Piston for a hand-pumped jack of 196 kN, 3,000 a year. It carries the seal, guides the lower end of the ram and passes the oil's thrust to it.

All heights are from the cylinder's floor, with the ram right down.

- Cylinder: honed to 60 mm, in alloy steel. Oil ports of 3 to 7 mm open in the floor, centred 24 to 31 mm from the axis, and must never be shut off.
- Ram: a tube of 49.85 mm, with a seat in its end 36 mm in diameter and 17 mm deep. The end's outer and inner edges are chamfered 0.4 mm. The two must not come apart.
- Stop: a ring face at 177 mm, reached after 148 mm of travel.
- Seal: a 50 x 60 x 7 mm cup, lips down, stretched on from below. Its widest edge is 5.6 mm below its heel, and must reach a bleed hole at 151.2 mm after 145 mm of travel.

The oil is at 69 MPa at rating.

The stop at 177 mm less 148 mm of travel puts the piston's top shoulder at 29 mm. The bleed hole fixes the seal in the same way: 151.2 - 145 + 5.6 puts its heel at 11.8 mm.

I turn the piston from GJS-600 bar, because ductile iron slides well in a steel bore. Above the seal a land of 59.92 mm, 17 mm long, does the guiding with 0.08 mm of play. Below it a lip of only 55 mm holds the cup, small enough for the cup to stretch over.

A boss 30 mm across and 2 mm high stands on the floor and keeps the rest of the face off the ports.

A 36.08 mm spigot is pressed into the ram, with a tapered lead. It is 15 mm long in a 17 mm seat, so the thrust goes through the shoulder and not the spigot's end. There it is 196 kN / 826 mm² = 237 MPa.

CAD program (CadQuery, mm):

```python
"""Piston."""

import cadquery as cq

STROKE = 145
FLOOR_Z = 28
BORE = 60
CAP_Z = 189
CAP_STOP = 16
TIGHT = 0.08
PISTON_SEAT = 36
PISTON_D = BORE - 0.08
CUP_D = 50
CUP_Z = 4.5
CUP_W = 7.3
RAM_TRAVEL = STROKE + 3  # the cup has passed the bypass hole, and the pressure is gone, before the piston meets the cap
PISTON_H = CAP_Z + CAP_STOP - RAM_TRAVEL - FLOOR_Z
PISTON_NOSE = [(30, 0), (30, 2), (53, 2), (55, 3), (55, CUP_Z)]
PISTON_LAND = [(PISTON_D, CUP_Z + CUP_W), (PISTON_D, PISTON_H)]
PISTON_SPIGOT = [(PISTON_SEAT + TIGHT, PISTON_H), (PISTON_SEAT + TIGHT, PISTON_H + 13), (PISTON_SEAT - 1, PISTON_H + 15)]


def turned(*sections):
    """A body of revolution about z from half sections of (diameter, height)."""
    return (
        cq.Workplane("XZ")
        .polyline([(d / 2, z) for section in sections for d, z in section])
        .close()
        .revolve(360, (0, 0), (0, 1))
    )


result = turned([(0, 0)], PISTON_NOSE, [(CUP_D, CUP_Z), (CUP_D, CUP_Z + CUP_W)], PISTON_LAND, PISTON_SPIGOT, [(0, PISTON_SPIGOT[-1][1])])
```
